Cable clamp body for a 125 A switch, three in each, 120,000 a year. A set screw M6 x 14 turns in it, pushes on a fixed copper tail, and so draws the body forward until the conductor is squeezed against the tail's back.

In mm from the board's face (d):
- Copper tail 9.8 wide and 3 thick, from d 12.7 to 15.7.
- Conductors: bare copper, 2.5 to 50 mm², or a bar 10 x 10, lying behind the tail.
- The clamp stands in a pocket 13.9 wide and 12.3 long, with its floor at d 0.8, that keeps it from turning. At the front it may rise to d 29.3.
- Tightening torque 4 Nm, about 3.9 kN on the screw.
- It must close right onto the tail for thin wires.
- Indoor air; no rust that jams the thread.

4 Nm on an M6 screw gives 3.9 kN, and everything follows from holding that in a 13.9 mm pocket. A strip of 1.6 mm steel folded into a box 13.6 mm wide leaves a mouth of 10.4 x 10.3 mm, just over the 10 x 10 bar.

The strip's ends overlap in front of the tail and are tapped together, so the screw ties them. Two plies give 3.2 mm of thread: 3,900 / (π x 4.8 x 3.2) = 81 MPa of shear. A single ply would have twice that.

The front is the weak place. The screw pulls at the middle of the 12 mm between the sides, 3.9 kN x 12 / 4 = 11.7 Nm, and its hole leaves only 6 mm of each ply. A thin wire in the middle loads the floor as hard; a bar spreads the load and halves that to 5.9 Nm. The middle and the corners share the moment, but soft DC01 12 mm long yields at about 2 Nm in each, so a frame of it would fold at about a third of the load. A case 0.3 mm deep doesn't mend that, as it can crack before the corners take their share.

So the frame is of 22MnB5 strip, folded and tapped while soft, then hardened right through, tempered to a yield of 1,100 MPa, zinc plated and baked against hydrogen cracks. Middle and corners then take 1,100 x 12 x 1.6² / 4 = 8.4 Nm each, about 17 together against 11.7. If only the inner ply bends at the screw, that falls to 12.7. The margin is then small, so it needs a torque test, with a thin wire in the middle too. Hardening can also shift one ply's thread against the other's, so each frame is tried with a screw after plating.

The model, in build123d:

```python
"""Terminal frame. A folded cage whose overlapping ends are tapped together and tied by the screw"""

from build123d import *

PLAY = 0.2
DRAFT = 0.5
FRONT = Plane.XZ
TRACK_T = 3
FRAME_W = 13.6
FRAME_L = 12
FRAME_T = 1.6  # 22MnB5, hardened right through after tapping; soft steel would fold under the screw's pull
FRAME_R = 0.8
MOUTH = 10.3
SKIN = 0.8
FLOOR_D = SKIN + FRAME_T
SCREW, SCREW_L, TAIL_D = 6, 14, FLOOR_D + MOUTH + TRACK_T / 2


def outline(points):
    """A face through corners (u, v), rounded corners (u, v, r) or arcs (through u, v, to u, v)."""
    with BuildSketch() as sketch:
        with BuildLine():
            if all(len(p) < 4 for p in points):
                FilletPolyline([p[:2] for p in points], radius=[sum(p[2:]) for p in points], close=True)
            else:
                for a, b in zip(points, points[1:] + points[:1]):
                    if len(b) == 4:
                        ThreePointArc(a[-2:], b[:2], b[2:])
                    elif a[-2:] != b:
                        Line(a[-2:], b)
        make_face()
    face = sketch.face()
    return face if face.normal_at().Z > 0 else -face


def pad(points, start, end, mode=Mode.ADD, on=FRONT, draft=DRAFT, pair=False):
    """Extrudes an outline from start to end, narrowing by the draft; pair repeats it on the other side."""
    solid = Solid.extrude(outline(points), (0, 0, abs(end - start)))
    if draft:
        solid = solid.draft(solid.faces().filter_by(Plane.XY, reverse=True), Plane.XY, draft)
    solid = on.offset(start) * (solid if end > start else solid.mirror(Plane.XY))
    return solid if mode == Mode.PRIVATE else add([solid, solid.mirror(Plane.YZ)] if pair else solid, mode=mode)


FRAME_X, FRAME_FOOT, PLY = (FRAME_W - FRAME_T) / 2, SKIN + FRAME_T / 2, TAIL_D + (TRACK_T + FRAME_T) / 2 + PLAY
TOP_PLY = PLY + FRAME_T + 0.05
FRAME = [(-4.5, PLY), (FRAME_X, PLY), (FRAME_X, FRAME_FOOT), (-FRAME_X, FRAME_FOOT), (-FRAME_X, TOP_PLY), (FRAME_X, TOP_PLY)], FRAME_T, FRAME_R


def strip(form, w0, w1):
    """A bent strip with its centre line in XY and its width along Z."""
    points, thick, radius = form
    ways = [(Vector(b) - a).normalized() for a, b in zip(points, points[1:])]
    left, right = [], []
    for point, a, b in zip(points, ways[:1] + ways, ways + ways[-1:]):
        mitre, turn = (a + b).rotate(Axis.Z, 90) * (thick / 2 / (1 + a.dot(b))), a.cross(b).Z
        for skin, s in ((left, 1), (right, -1)):
            corner = mitre * s + point
            skin.append((corner.X, corner.Y, 0 if a is b else radius + thick * (turn * s < 0)))
    pad(left + right[::-1], w0, w1, on=Plane.XY, draft=0)


tapped = True

with BuildPart() as frame:
    strip(FRAME, -FRAME_L / 2, FRAME_L / 2)
    if tapped:
        with BuildSketch(Plane.XZ.offset(-TAIL_D)):
            Circle(SCREW / 2)
        extrude(amount=-SCREW_L, mode=Mode.SUBTRACT)

result = frame.part
```
